This is the front wing of a 70 g toy race car that flies, and it reaches walls and furniture before anything else does. It fits under the nose, whose tip is a 7.3 mm radius in plan and whose sides then spread by 6.2 degrees each and lean in by 4 degrees as they rise. Taking the nose tip on the flat underside as datum, a boss with a 1.1 mm pilot hole lies 16 mm back on the centre line, and a 2.7 mm hole through a 0.8 mm floor lies 30 mm back. Behind the wing, two rotor guards of 25 mm radius are centred 45.5 mm back and 38.5 mm to each side, and a cross-piece between them starts 33.7 mm back. The ground is 15.3 mm below the datum. The yearly need is 100,000, and mass matters in every gram.

A wing this exposed should bend and spring back, so it is moulded in PP, with walls of about 0.8 mm to save mass. It spans 98 mm, and its trailing edge stays about 2 mm ahead of the rotor guards.

A thin blade alone would fold at the nose. A spar under the flap's crest therefore runs from end plate to end plate and under the nose, and is shallowest at the tips, where the bending is least. A cradle wraps the nose with 0.15 mm of clearance at the underside, which opens to about 0.7 mm at the top of its rear end, and webs beside it spread a sideways knock. One 1.4 mm screw goes up into the boss, and a 2.4 mm peg in the rear hole stops the wing from turning about it.

The end plates are hollow from below, which avoids thick sections that would sink and add weight. Six small ribs join the front tray to the flap. The mould parts along the blade and the webs, and the end plates' inner faces taper both ways from that line. Their outer faces taper upward from the lower edge, where the mould parts too.

CAD program (FreeCAD, mm):

```python
"""Front wing. The nose points to -y and z is up; the brief's datum, the nose tip on the flat underside, lies at (0, -98, 13.3)."""

import math
import FreeCAD as App
import Part
from FreeCAD import Vector

WALL = 0.8
GAP = 0.15                                         # between mouldings that nest
CLEAR_D = 1.8
RIM_Z = 13.3                                       # flat underside of the nose and of the floor behind it
FLOOR_Z = RIM_Z + WALL
BASE_Z = 10                                        # the screw's clearance hole is cut from here up
NOSE_TIP_Y, NOSE_TIP_R, NOSE_SPREAD = -98, 7.3, 6.2
NOSE_SCREW_Y = -82
FRONT_WING = [(0, -99.6, 11.4, -95.8, 14.3, -91.5, 16.3, -88.8, 16),
              (9, -98.6, 11.5, -94.2, 14.5, -90, 16.6, -87.2, 16.2),
              (17, -96.8, 11.6, -91.6, 15.1, -86.4, 17.7, -83.4, 17.2),
              (26, -95.4, 11.7, -89.8, 15.4, -83.3, 19.1, -80.3, 18.4),
              (35, -94.3, 11.7, -88.5, 15.5, -82.6, 19.4, -79.4, 19),
              (41, -93.5, 11.7, -87.6, 15.5, -83.5, 17.9, -79.2, 19.1),
              (46, -92.9, 11.7, -87, 15.5, -85, 16.4, -79.2, 19.1)]
WING_TRAY_Z = 13.1                                 # the flat behind the leading edge
WING_RIB_X, WING_RIB_W = (17, 25.5, 35.1), 1.2
FLAP_TIP = (2.6, 1.3)                              # the flap turns up into the end plate: width and rise
WEB = [(18, -83.5), (14.8, -79.4), (13.3, -74), (12.3, -65)]      # free edge of the web beside the nose (x, y)
WEB_LINE = [(-88, 15.7), (-65, 20.5)]              # its upper face (y, z)
CRADLE_LINE = [(-110, 12.8), (-94.9, 12.8), (-94.3, 14.15), (-90.3, 15.8)]      # top of the wall round the nose
WING_PEG_Y, WING_PEG_D = -68, 2.4
FRONT_SPAR = [(0, 10.2), (12, 10.6), (46, 14.6)]   # its lower edge (x, z)
FRONT_PLATE = [(-95, 11.7), (-78, 11.7), (-79.7, 23.9), (-83, 22.9), (-84.5, 21.2), (-89, 18), (-93.8, 15.9)]
FRONT_PLATE_CORE = [(-94.4, 10), (-78.7, 10), (-80.4, 22.5), (-82.3, 22.1), (-84, 20.3), (-88.7, 17.1), (-93.1, 15.2)]
FRONT_PLATE_X, FRONT_PLATE_LINE = (45.3, 48.9), [(-90, 13), (-79.2, 18.5)]      # and the line (y, z) where the blade meets it
PLATE_DRAFT, PLATE_CORNER = 0.8, 0.5
SPAR_T = 0.9


def flowing(rows, at):
    """The row at that place, on curves that pass through the given rows and never overshoot them."""
    steps = [b[0] - a[0] for a, b in zip(rows, rows[1:])]
    rates = [[(v - u) / h for u, v in zip(a, b)] for a, b, h in zip(rows, rows[1:], steps)]
    slopes = [rates[0], *([2 * p * q / (p + q) if p * q > 0 else 0 for p, q in zip(a, b)] for a, b in zip(rates, rates[1:])), rates[-1]]
    k = sum(row[0] < at for row in rows[1:-1])
    t, h = (at - rows[k][0]) / steps[k], steps[k]
    return [(1 + 2 * t) * (1 - t) ** 2 * a + t * (1 - t) ** 2 * h * p + t * t * (3 - 2 * t) * b + t * t * (t - 1) * h * q
            for a, b, p, q in zip(rows[k], rows[k + 1], slopes[k], slopes[k + 1])]


def evenly(rows, count):
    start, end = rows[0][0], rows[-1][0]
    return [flowing(rows, start + (end - start) * k / (count - 1)) for k in range(count)]


def on_line(line, at):
    (a, u), (b, v) = line
    return u + (v - u) * (at - a) / (b - a)


def lean(degrees):
    return math.tan(math.radians(degrees))


def outline(points, blends=None):
    """A closed outline whose corners are blended over the given lengths; 0 leaves a corner sharp."""
    points, edges = [Vector(*p) for p in points], []
    blends = blends or [0] * len(points)
    ends = []
    for k, (p, blend) in enumerate(zip(points, blends)):
        sides = [q - p for q in (points[k - 1], points[(k + 1) % len(points)])]
        ends.append([p + side * (min(blend, 0.46 * side.Length) / side.Length) for side in sides])
    for k, (a, b) in enumerate(ends):
        if blends[k]:
            corner = Part.BezierCurve()
            corner.setPoles([a, points[k], b])
            edges.append(corner.toShape())
        edges.append(Part.LineSegment(b, ends[(k + 1) % len(ends)][0]).toShape())
    return Part.Wire(edges)


def curved(curve, corners):
    """A closed outline: a spline through the first points, then straight through the corners."""
    curve, corners = [Vector(*p) for p in curve], [Vector(*p) for p in corners]
    spline = Part.BSplineCurve()
    spline.interpolate(Points=curve, Parameters=[float(k) for k in range(len(curve))])
    return Part.Wire([spline.toShape(), *Part.makePolygon([curve[-1], *corners, curve[0]]).Edges])


def across(points, x0=-80, x1=80):
    """A side profile (y, z), drawn from x0 to x1."""
    return Part.Face(outline([(x0, y, z) for y, z in points])).extrude(Vector(x1 - x0, 0, 0))


def below(line, to):
    """All that lies between a side line (y, z) and the height to."""
    return across([*line, (line[-1][0], to), (line[0][0], to)])


def about(middle, size):
    return middle - size / 2, middle + size / 2


def both(*shapes):
    return [s for shape in shapes for s in (shape, shape.mirror(Vector(0, 0, 0), Vector(1, 0, 0)))]


def nose_plan(inset, z, back):
    """The nose's outline in plan, at the height z."""
    centre, r, a = NOSE_TIP_Y + NOSE_TIP_R, NOSE_TIP_R - inset, math.radians(NOSE_SPREAD)
    x, y = r * math.cos(a), centre - r * math.sin(a)
    wide = x + (back - y) * math.tan(a)
    corners = [Vector(x, y, z), Vector(wide, back, z), Vector(-wide, back, z), Vector(-x, y, z)]
    tip = Part.Arc(corners[-1], Vector(0, centre - r, z), corners[0]).toShape()
    return Part.Wire([tip, *Part.makePolygon(corners).Edges])


def plate_face(profile, x, line, way, blends=None):
    """A side profile on a plane through the line (y, z) at x, which leans outward above it (way 1) or below it (-1)."""
    return outline([(x + way * lean(PLATE_DRAFT) * (z - on_line(line, y)), y, z) for y, z in profile], blends)


def beside_plate(x, line):
    """The room under a blade, up to its end plate."""
    frame = [(line[0][0] - 20, 0), (line[1][0] + 20, 0), (line[1][0] + 20, 70), (line[0][0] - 20, 70)]
    return Part.makeLoft([outline([(0, y, z) for y, z in frame]), plate_face(frame, x, line, -1)], True, True)


def plate_core(core, x):
    level = [(0, core[0][1]), (1, core[0][1])]
    return Part.makeLoft([plate_face(core, x[0] + WALL + 0.05, level, 1), plate_face(core, x[1] - WALL + 0.02, level, -1)], True, True)


def end_plate(profile, x, line):
    """Its inner face is drafted both ways from the line along which the blade meets it, its outer face upward from the foot."""
    level, blends = [(0, profile[0][1]), (1, profile[0][1])], [PLATE_CORNER * (z > profile[0][1]) for _, z in profile]
    plate = Part.makeLoft([plate_face(profile, x[0], line, 1, blends), plate_face(profile, x[1], level, -1, blends)], True, True)
    return plate.cut(beside_plate(x[0], line))


def front_wing_rows():
    return evenly([*((-x, *rest) for x, *rest in FRONT_WING[:0:-1]), *FRONT_WING], 21)


def front_wing_underside(row):
    """From the leading to the trailing edge (y, z)."""
    _, nose_y, nose_z, foot_y, foot_z, crest_y, crest_z, tail_y, tail_z = row
    return [(nose_y, nose_z), (foot_y + 0.6, WING_TRAY_Z - WALL - 0.1), (foot_y + 0.85, foot_z - WALL + 0.1),
            (crest_y + 0.1, crest_z - WALL - 0.45), (tail_y, tail_z - WALL - 0.05)]


def nose_pocket(grow=0.0, floor=RIM_Z, back=WEB[-1][1] + 0.5):
    """The nose's seat in the front wing."""
    return Part.makeLoft([nose_plan(-GAP - grow - (z - RIM_Z) * lean(0.7), z, back + (z - RIM_Z) * lean(1)) for z in (floor, 26)], True, True)


def spar_section(x, y, low, top):
    wide = SPAR_T / 2 + (top - low) * lean(0.8)
    return outline([(x, y - SPAR_T / 2, low), (x, y + SPAR_T / 2, low), (x, y + wide, top), (x, y - wide, top)])


def front_spar():
    """The rib under the flap's crest, from end plate to end plate."""
    sections = [spar_section(x * 0.995, crest_y - 1, flowing(FRONT_SPAR, abs(x))[1], crest_z - 1.05)
                for x, *_, crest_y, crest_z, _, _ in front_wing_rows()]
    return Part.makeLoft(sections, True, False, False, 8)


def flap_tip():
    x, _, _, foot_y, foot_z, crest_y, crest_z, _, _ = FRONT_WING[-1]
    side = lambda rise: [(foot_y + 0.1, foot_z - 0.4), (foot_y + 0.15, foot_z + rise), (crest_y, crest_z + rise), (crest_y + 0.3, crest_z - 0.6)]
    return Part.makeLoft([outline([(x - 0.4 - inward, y, z) for y, z in side(rise)]) for inward, rise in ((FLAP_TIP[0], -0.1), (0, FLAP_TIP[1]))], True, True)


def make_front_wing():
    sections = []
    for row in front_wing_rows():
        x, nose_y, nose_z, foot_y, foot_z, crest_y, crest_z, tail_y, tail_z = row
        top = [(nose_y, WING_TRAY_Z), (foot_y - 0.3, WING_TRAY_Z + 0.05), (foot_y, foot_z), (crest_y, crest_z), (crest_y + 0.4, crest_z - 0.45), (tail_y, tail_z)]
        sections.append(outline([(x, y, z) for y, z in [*top, *front_wing_underside(row)[::-1]]]))
    web = [(x, y, on_line(WEB_LINE, y)) for x, y in (*WEB, (5, WEB[-1][1]), (5, WEB_LINE[0][0]), (8.6, WEB_LINE[0][0]))]

    # under and beside the nose
    cradle = nose_pocket(WALL + 0.05, RIM_Z - WALL, WEB[-1][1] - 0.3)
    cradle = cradle.cut(below([*CRADLE_LINE, *((y, on_line(WEB_LINE, y) - 0.4) for y in (-86, -60))], to=40))
    cradle = cradle.fuse(nose_pocket(-0.05, RIM_Z - WALL, NOSE_SCREW_Y)).removeSplitter()

    wing = Part.makeLoft(sections, True, False, False, 8)
    wing = wing.fuse(front_spar())
    wing = wing.fuse(both(Part.Face(curved(web[:len(WEB)], web[len(WEB):])).extrude(Vector(0, 0, -1.08 * WALL))))
    wing = wing.fuse(cradle)
    for x in WING_RIB_X:
        _, nose_y, _, foot_y, foot_z, *_ = flowing(FRONT_WING, x)
        wing = wing.fuse(both(across([(nose_y + 0.4, WING_TRAY_Z - 0.4), (foot_y + 0.3, WING_TRAY_Z - 0.4), (foot_y + 0.3, foot_z - 0.4), (nose_y + 0.6, WING_TRAY_Z + 0.45)], *about(x, WING_RIB_W))))
    wing = wing.fuse(both(end_plate(FRONT_PLATE, FRONT_PLATE_X, FRONT_PLATE_LINE), flap_tip()))
    wing = wing.cut([nose_pocket(), *both(plate_core(FRONT_PLATE_CORE, FRONT_PLATE_X))])
    wing = wing.fuse(Part.makeCylinder(WING_PEG_D / 2, FLOOR_Z - RIM_Z + 1, Vector(0, WING_PEG_Y, RIM_Z - 0.5)))
    wing = wing.cut(Part.makeCylinder(CLEAR_D / 2, FLOOR_Z - BASE_Z, Vector(0, NOSE_SCREW_Y, BASE_Z)))
    return wing.removeSplitter()


result = make_front_wing()
Part.show(result)
```
